- Leads 630 A from a cubicle's busbar to the fixed conductor of a 12 kV breaker pole; 20 kA for 4 s in a fault.
- Datum: pole axis, at the conductor's upper face; −y points forward.
- The conductor bears from below with a face 50 mm across. An M12 bolt on the axis clamps the joint.
- Above lies a disc 119 mm across, with a channel 71 mm wide and 12 mm deep that holds the terminal straight.
- The terminal is slid in from the front through a housing slot 72.6 × 14 mm. Behind the axis there is room to y = 48 mm.
- The busbar needs a flat pad 70 mm wide, with one M10 bolt at y = −101 mm.
- A short circuit pulls sideways at that bolt with 700 N.
- Indoors, dusty; 3,600 a year.

A straight piece of flat bar does this job. The pad asks for 70 mm of width and the channel for 12 mm of thickness, so the bar is 70 × 12 mm and needs no machining along its length. It is sawn, milled round its ends, drilled and silvered, which keeps the bolted faces from oxidising.

Its section of 840 mm² carries 630 A at 0.75 A/mm². Even across the 13 mm hole it is 630 / 684 = 0.92 A/mm². Copper would gain little there and would weigh 1.13 kg in place of 0.34 kg.

The side pull bends the bar most if the channel's play leaves the M12 joint to hold it alone. At that hole it gives 700 × 101 / 9,700 mm³ = 7 MPa, which is negligible.

The bar is 154 mm long. It runs 15 mm past the busbar's bolt, and 38 mm behind the pole's axis, so the conductor's whole 50 mm face lies under metal. The corners have a 4 mm radius and the long edges 1 mm.

The part in FreeCAD (millimetres):

```python
"""Upper terminal."""

import FreeCAD as App
import Part
from FreeCAD import Vector

CLEAR = {3: 3.4, 4: 4.5, 5: 5.5, 6: 6.6, 8: 9, 10: 11, 12: 13}  # clearance holes
BAR_W, BAR_T, BAR_CORNER, BAR_EDGE, LUG_HOLE, LUG_EDGE = 70, 12, 4, 1, 10.5, 15  # pads for lugs M10
UPPER_BAR_Y = -116
BAR_BACK = 38

bar = Part.makeBox(BAR_W, BAR_BACK - UPPER_BAR_Y, BAR_T, Vector(-BAR_W / 2, UPPER_BAR_Y, 0))
corners = [e for e in bar.Edges if abs(e.CenterOfMass.z - BAR_T / 2) < 0.01]
bar = bar.makeFillet(BAR_CORNER, corners)
rims = [e for e in bar.Edges if abs(e.CenterOfMass.z - BAR_T / 2) > BAR_T / 2 - 0.01]
bar = bar.makeFillet(BAR_EDGE, rims)
for y, d in ((UPPER_BAR_Y + LUG_EDGE, LUG_HOLE), (0, CLEAR[12])):
    bar = bar.cut(Part.makeCylinder(d / 2, BAR_T + 2, Vector(0, y, -1)))

result = bar
Part.show(result)
```
